Behind the last joint of a small robot arm sits a circuit board that must be covered, yet easy to reach for service. The joint's housing ends in a slanted rim.

- Rim: 64 mm outside and 54 mm inside, tilted 9° from square to the joint's axis. It reaches furthest back on the side of the arm's tube. Datum: the point where the rim's plane meets the axis.
- Threads: three M2.5, parallel to the axis, on a 59 mm circle, at 60°, 180° and 300° from the tube's side.
- Board: 51 mm across, centred on the axis. Its outer face lies 0.4 mm inside the datum. Plugs and wires need 7 mm behind that face at the axis.
- No screw head may stand above the back face, since cables brush past.
- Loads: knocks only. Dry rooms.
- Volume: 40 a year.

A round cover with one slanted face is quickest turned first and cut on the slant afterwards. I use 6061-T6, anodised black.

The outside follows the housing's 64 mm. The cap's back face lies 10 mm behind the datum and its floor is 2.5 mm thick, which leaves 7.9 mm over the board for the 7 mm of plugs and wires. Because of the 9° cut, the cap is about 5 mm deep at the tube's side and 15 mm opposite.

The bore is 52 mm, 1 mm inside the housing's all round, so the 6 mm rim covers the housing's edge completely. Away from the tube the cap reaches round the 51 mm board, and clears it by 0.5 mm.

Each screw has a 2.9 mm hole and a seat 5 mm wide and 2.8 mm deep, open to the side. An M2.5 socket head is 2.5 mm high, so it sits 0.3 mm below the back face. The given angles keep all three screws away from the thinnest place. A 2.5 mm radius rounds the outer edge where cables pass.

CAD program (FreeCAD, mm):

```python
"""Wrist cap. z is the joint's axis, with 0 at the housing's front face: the brief's datum is at z = -66, and the cap's back face at z = -76.
The housing's stem, which the arm's tube carries, points along +x."""

import math
import FreeCAD as App
import Part
from FreeCAD import Vector

CLEAR = 2.9  # M2.5 clearance hole
SLANT = 9  # the caps part on a slant: the housing is long at its stem, and the cap thin

# Wrist
D = 64
FRONT = 39
PART = 27
END = 37
ROOM = 54
CAP_SCREW = 180

# Cap
EDGE = 2.5
FLOOR = 2.5
LEDGE = 1
NOTCH = 5
SINK = 2.8
SCREWS = 3

ORIGIN = Vector(0, 0, 0)
Z = Vector(0, 0, 1)


def polar(r, angle):
    return r * math.cos(math.radians(angle)), r * math.sin(math.radians(angle))


def circle(pcd, count, start):
    """Points on a bolt circle."""
    return [polar(pcd / 2, start + k * 360 / count) for k in range(count)]


def notches(z, pcd, count, start, wide):
    """Seats for screw heads, open to the rim."""
    r, far = pcd / 2, pcd / 2 + 1.5 * wide
    sides = Part.makePolygon([
        Vector(r, -wide / 2, z),
        Vector(far, -wide / 2, z),
        Vector(far, wide / 2, z),
        Vector(r, wide / 2, z),
    ])
    end = Part.Arc(Vector(r, wide / 2, z), Vector(r - wide / 2, 0, z), Vector(r, -wide / 2, z)).toShape()
    seat = Part.Face(Part.Wire(sides.Edges + [end])).extrude(Vector(0, 0, SINK))
    return [seat.rotated(ORIGIN, Z, start + k * 360 / count) for k in range(count)]


def parting_z(x):
    return -FRONT - PART - x * math.tan(math.radians(SLANT))


# A cap before its rim is slanted. Caps keep their housing's coordinates.
low = -FRONT - END
top = round(parting_z(-D / 2) + 0.5, 1)
pcd = (D + ROOM) / 2

lid = Part.makeCylinder(D / 2, top - low, Vector(0, 0, low))
lid = lid.makeFillet(EDGE, [e for e in lid.Edges if e.BoundBox.ZMax < low + 0.1])
lid = lid.cut(Part.makeCylinder(ROOM / 2 - LEDGE, top - low, Vector(0, 0, low + FLOOR)))
lid = lid.rotated(ORIGIN, Z, CAP_SCREW)  # the seam of the round faces runs into a notch

# Everything above the parting plane goes
above = Part.makeBox(2 * D, 2 * D, D, Vector(-D, -D, 0))
above.Placement = App.Placement(Vector(0, 0, parting_z(0)), App.Rotation(Vector(0, 1, 0), SLANT))
lid = lid.cut(above)

for notch in notches(low, pcd, SCREWS, CAP_SCREW, NOTCH):
    lid = lid.cut(notch)

for x, y in circle(pcd, SCREWS, CAP_SCREW):
    lid = lid.cut(Part.makeCylinder(CLEAR / 2, top - low, Vector(x, y, low)))

result = lid
Part.show(result)
```
